Design the fixed half of an end stop for a robot forearm that rolls about its own axis. The seat is a flat aluminium face square to that axis, with metal for threads along an arc of radius 64 mm, from 13° to 32° anticlockwise of the stop's centre line as one faces the seat. A neck of radius 48 mm turns inside.

On the neck rides a dog, 5 mm thick, reaching radius 58 mm and passing 6.5 to 16.5 mm above the seat. It must meet a polyurethane pad, 12 × 9 × 4 mm, flat on either side when its centre is 9° from the centre line. A stalled drive pushes with 47 Nm. The stop must be replaceable from outside, in workshop dust; yearly need, 300.

At a contact radius of about 54 mm, 47 Nm becomes 870 N. The pads stand on a blade whose two flanks each lean 9°, so the dog lands flat at both ends of its travel. That makes the blade thin towards the neck, only about 3 mm. If just the 8 mm behind the dog carries the push, 6.5 mm above the foot, bending gives roughly 270 MPa. That leaves ordinary aluminium no margin, while tempered 42CrMo4 has ample margin.

The foot is 5 mm thick, so the dog passes 1.5 mm above it. Three M5 screws stand on the 64 mm radius, where their 8.5 mm heads stay 1.75 mm outside the dog's tip. The blade rises to 17 mm and backs the full 12 mm of the pads. Foot and blade are milled from one block in two set-ups, then painted.

The model, in CadQuery:

```python
"""J4 stop block."""

from math import acos, atan2, cos, degrees, hypot, pi, radians, sin
import cadquery as cq

RANGE = {"J1": (-170, 170), "J2": (-90, 135), "J3": (-140, 140), "J4": (-170, 170), "J5": (-120, 120), "J6": (-360, 360)}
CLEAR = {2.5: 2.9, 3: 3.4, 4: 4.5, 5: 5.5, 6: 6.6, 8: 9, 10: 11}  # ISO 273


def polar(r, angle, at=(0, 0)):
    return at[0] + r * cos(radians(angle)), at[1] + r * sin(radians(angle))


def tangents(circles):
    """An outline is a chain of circles (x, y, r), anticlockwise, r below zero for a hollow. Gives the outward normal's angle on the line that leaves each."""
    return [atan2(b[1] - a[1], b[0] - a[0]) - acos((a[2] - b[2]) / hypot(b[0] - a[0], b[1] - a[1])) for a, b in zip(circles, circles[1:] + circles[:1])]


def arcs_of(circles):
    """Start, middle and end of each arc of an outline."""
    normals, arcs = tangents(circles), []
    for (x, y, r), a, b in zip(circles, normals[-1:] + normals[:-1], normals):
        sweep = (b - a) % (2 * pi) if r > 0 else -((a - b) % (2 * pi))
        arcs.append([polar(r, degrees(a + sweep * f), (x, y)) for f in (0, 0.5, 1)])
    return arcs


DOG_BUFFER = (12, 9, 4)
J4_STOP_HALF = 180 - RANGE["J4"][1] - 1
BLOCK_SCREWS, BLOCK_FOOT, BLOCK_H = [polar(64, a) for a in (13, 22.5, 32)], 5, 17
BLOCK_PLAN = [(52.3, -3, 3), (63.5, -1, 4.5), (*BLOCK_SCREWS[0], 7), (*BLOCK_SCREWS[2], 7)]
FIN_T = 5
BLADE = [(r, 0, r * sin(radians(J4_STOP_HALF)) - FIN_T / 2 - DOG_BUFFER[2]) for r in (51, 63.5)]


def outline(circles, z=0):
    """The closed wire of an outline."""
    arcs = arcs_of(circles)
    wire = cq.Workplane("XY", origin=(0, 0, z)).moveTo(*arcs[-1][2])
    for start, middle, end in arcs:
        wire = wire.lineTo(*start).threePointArc(middle, end)
    return wire.close()


foot = outline(BLOCK_PLAN).pushPoints(BLOCK_SCREWS).circle(CLEAR[5] / 2).extrude(BLOCK_FOOT)
blade = outline(BLADE, BLOCK_FOOT).extrude(BLOCK_H - BLOCK_FOOT)

result = foot.union(blade)
```
